When our 5.2 kg wafer stage is pushed into its tool by hand, something low on its foot has to meet a flat stop on the tool's frame, so that the fitter finds the dowel pins. Please design that piece.

It hangs under a ledge of the foot bracket. Datum is M3 thread A in the ledge; thread B is 18 mm along from it. The ledge runs from 5 mm before A to 25 mm past it, and ends 4 mm outboard of the threads. Inboard, the bracket's wall stands 6 mm from the line of threads. From 10 mm past A it slants in, to 4 mm at 25 mm past A, and then runs on straight for another 10 mm.

The frame's stop is upright, parallel to the line of threads and 11 mm outboard of it. Give it at least 20 mm of straight contact. Reckon with a push of 60 N. Cleanroom; 60 a year.

A flat plate does this, so it is laser cut from 2 mm 5052 sheet, tumbled and chromated; no bend or tool is needed.

The outer edge lies 11 mm from the screw line and is 24 mm long, with 1 mm corners, which leaves over 22 mm straight. At 60 N the edge sees 60 / (22 x 2) = 1.4 MPa.

The inner edge follows the bracket's wall, slant included, at a gap of 0.2 mm. The holes are 3.4 mm for M3 screws, so they also have 0.2 mm of play each way. A hard push that slips the tab brings it against the wall or the screws, whichever the tolerances put first, so each must carry the load alone. Even one screw does: 60 N on its hole is 60 / (3 x 2) = 10 MPa.

Beyond thread B the plate runs on past the ledge, with its outer corner cut off at a slant.

CAD program (CadQuery, mm):

```python
"""Locating tab. Thread A is at (-6, 12) and B at (-6, 30); outboard is -X. Z points down, and the ledge is at z = 86."""

import cadquery as cq

CLEAR = {2.5: 2.9, 3: 3.4, 4: 4.5, 5: 5.5}
FOOT_LUG = -2
FOOT_FRONT = [(FOOT_LUG, 37, 10), (0, 22, 10)]
TAB_SEAT = 86
TAB_THICK = 2
TAB_GAP = 0.2
TAB_SCREWS = [(-6, y) for y in (30, 12)]
TAB_OUTLINE = [(FOOT_LUG - TAB_GAP, 43.5, 0.5), (-8.5, 43.5, 1), (-17, 31, 1), (-17, 7, 1), (-TAB_GAP, 7, 0.5), *[(x - TAB_GAP, y, r) for x, y, r in FOOT_FRONT[::-1]]]

part = (
    cq.Workplane("XY", origin=(0, 0, TAB_SEAT))
    .polyline([(x, y) for x, y, r in TAB_OUTLINE])
    .close()
    .extrude(TAB_THICK)
)
for x, y, r in TAB_OUTLINE:
    corner = cq.selectors.NearestToPointSelector((x, y, TAB_SEAT + TAB_THICK / 2))
    part = part.edges("|Z").edges(corner).fillet(r)

result = (
    part.faces(">Z")
    .workplane(origin=(0, 0, 0))
    .pushPoints(TAB_SCREWS)
    .hole(CLEAR[3])
)
```
